The gripper of a bomb-disposal robot has to hold pipes, bags and tins without scratching them or letting them slip. Each finger ends in a hard, flat face; this part is the surface that touches the object.
- The face is 28 mm wide and 30 mm long, made up of a plastic core between two metal plates that end flush with it.
- The fingers press with 200 N each.
- A 5 kg object must hang from the two faces by friction alone.
- When the gripper shuts on nothing, the two surfaces meet and stop the drive.
- The surface wears and gets cut, so a team replaces it itself.
- 80 a year, plus spares.

Friction decides the material. A 5 kg object weighs 49 N. Two faces at 200 N each, with rubber at a coefficient of about 0.5, hold 200 N, four times as much.

I cut the pad from natural rubber sheet by laser, so it needs no mould and a spare costs next to nothing. It is 28 × 28 mm, so it covers the edges of both metal plates and leaves 2 mm of the face's length free. Corners of 1 mm radius give a peeling edge less to start from.

The pressure is 200 / 784 = 0.26 MPa, which is gentle for rubber. So 1.5 mm is thick enough to bed onto an uneven surface, and thin enough not to roll sideways under the load. It is bonded on, with no screw heads in the grip.

CAD program (FreeCAD, mm):

```python
"""Jaw pad."""

import FreeCAD as App
import Part
from FreeCAD import Vector

FINGER_T = 4
JAW_T = 20
PAD_T = 1.5
PAD_L = 28


def rectangle_plate(x0, x1, y0, y1, r, t):
    """A flat rectangular piece with its upright edges rounded."""
    box = Part.makeBox(x1 - x0, y1 - y0, t, Vector(x0, y0, 0))
    upright = [e for e in box.Edges if e.BoundBox.ZLength > t / 2]
    return box.makeFillet(r, upright)


result = rectangle_plate(0, PAD_L, -JAW_T / 2 - FINGER_T, JAW_T / 2 + FINGER_T, 1, PAD_T)
Part.show(result)
```
